Design the driven belt pulley for the wrist-bend joint of a welding robot. It bolts to the input of a hollow reducer, in very little depth.

Datum: the end face of the reducer's input, outward positive.

- Input: 32 mm across, six M3 threads 4.5 deep on a 25.5 mm circle.
- The reducer's fixed housing begins at -7.0.
- Belt: HTD 3M, 9 mm wide, centred at +0.5. The pulley needs 42 teeth and must keep the belt from wandering off either side.
- A second pulley turns independently from +6.7 outward.
- A 10 mm shaft passes through the middle and turns at its own speed.

Peak torque is 1 N m with the reducer's losses, speed up to 3,330 rpm, reversing. A low inertia helps. 300 a year.

The pull is small, 1 / 0.020 = 50 N, so depth and inertia decide. I turn the pulley from 6061-T6, mill the grooves and anodise it.

The toothed rim is 10 mm wide, from -4.5 to +5.5. It is hollow behind and reaches back over the 32 mm input, which centres it. A 4.2 mm web bears on the input's face. M3 × 8 screws then enter 3.8 mm of the 4.5 mm thread. Their button heads, 1.65 mm high, lie in a 2.1 mm recess, because the next pulley is close.

The outer flange is turned in one with the rim, 0.8 mm thick, and ends at +6.3, 0.4 mm short of the neighbour. The inner end stays open while the grooves are milled. A bought flange ring then goes on, and a thin lip is staked over it, ending 1.1 mm from the housing. A 17 mm bore clears the shaft by 3.5 mm all round.

The part in CadQuery (millimetres):

```python
"""J5 pulley. z = 0 is the inner end of the toothed rim, at -4.5 from the brief's datum; +z points outward."""

import math
import cadquery as cq

CLEAR = {3: 3.4, 4: 4.5, 5: 5.5, 6: 6.6, 8: 9, 10: 11, 12: 13.5}

HTD_3M_PITCH, HTD_3M_LAND, HTD_3M_GROOVE_W, HTD_3M_GROOVE_DEPTH = 3, 0.38, 2, 1.3
PULLEY_W = 10
PULLEY_FLANGE_T = 0.8
J5_TEETH = 42
J5_INPUT_D = 32
J5_INPUT_CIRCLE, J5_INPUT_SCREWS, J5_INPUT_M = 25.5, 6, 3
SIDE_ARM_X = 84
J5_BELT_X = 131
J5_INPUT_X = SIDE_ARM_X + 11 + 35.5
J5_PULLEY_R = J5_TEETH * HTD_3M_PITCH / (2 * math.pi) - HTD_3M_LAND
J5_PULLEY_SEAT, J5_PULLEY_WEB = J5_INPUT_X - J5_BELT_X + PULLEY_W / 2, 4.2
J5_FLANGE_RING = (34, 2 * J5_PULLEY_R + 4, PULLEY_FLANGE_T)  # pressed on and staked; the other flange is turned
J5_RING_SEAT_R = (J5_FLANGE_RING[0] + 0.09) / 2
J5_LIP_STAKED = [(J5_INPUT_D / 2, -PULLEY_FLANGE_T - 0.6), (J5_RING_SEAT_R + 0.6, -PULLEY_FLANGE_T - 0.6), (J5_RING_SEAT_R + 0.6, -PULLEY_FLANGE_T), (J5_RING_SEAT_R, -PULLEY_FLANGE_T)]
J5_PULLEY = [(J5_RING_SEAT_R, 0), (J5_PULLEY_R, 0), (J5_PULLEY_R, PULLEY_W),
             (J5_FLANGE_RING[1] / 2, PULLEY_W), (J5_FLANGE_RING[1] / 2, PULLEY_W + PULLEY_FLANGE_T), (16.2, PULLEY_W + PULLEY_FLANGE_T), (16.2, J5_PULLEY_SEAT + J5_PULLEY_WEB),
             (8.5, J5_PULLEY_SEAT + J5_PULLEY_WEB), (8.5, J5_PULLEY_SEAT), (J5_INPUT_D / 2, J5_PULLEY_SEAT)]


def spun(profile):
    """A section (r, z) revolved about z."""
    return cq.Workplane("XZ").polyline(profile).close().revolve(360, (0, 0, 0), (0, 1, 0))


blank = J5_LIP_STAKED + J5_PULLEY
grooves = (
    cq.Workplane("XY")
    .polarArray(J5_PULLEY_R - HTD_3M_GROOVE_DEPTH + HTD_3M_PITCH / 2, 0, 360, J5_TEETH)
    .slot2D(HTD_3M_PITCH, HTD_3M_GROOVE_W)
    .extrude(PULLEY_W)
)
holes = (
    cq.Workplane("XY", origin=(0, 0, J5_PULLEY_SEAT))
    .polarArray(J5_INPUT_CIRCLE / 2, 0, 360, J5_INPUT_SCREWS)
    .circle(CLEAR[J5_INPUT_M] / 2)
    .extrude(J5_PULLEY_WEB)
)

result = spun(blank).cut(grooves).cut(holes)
```
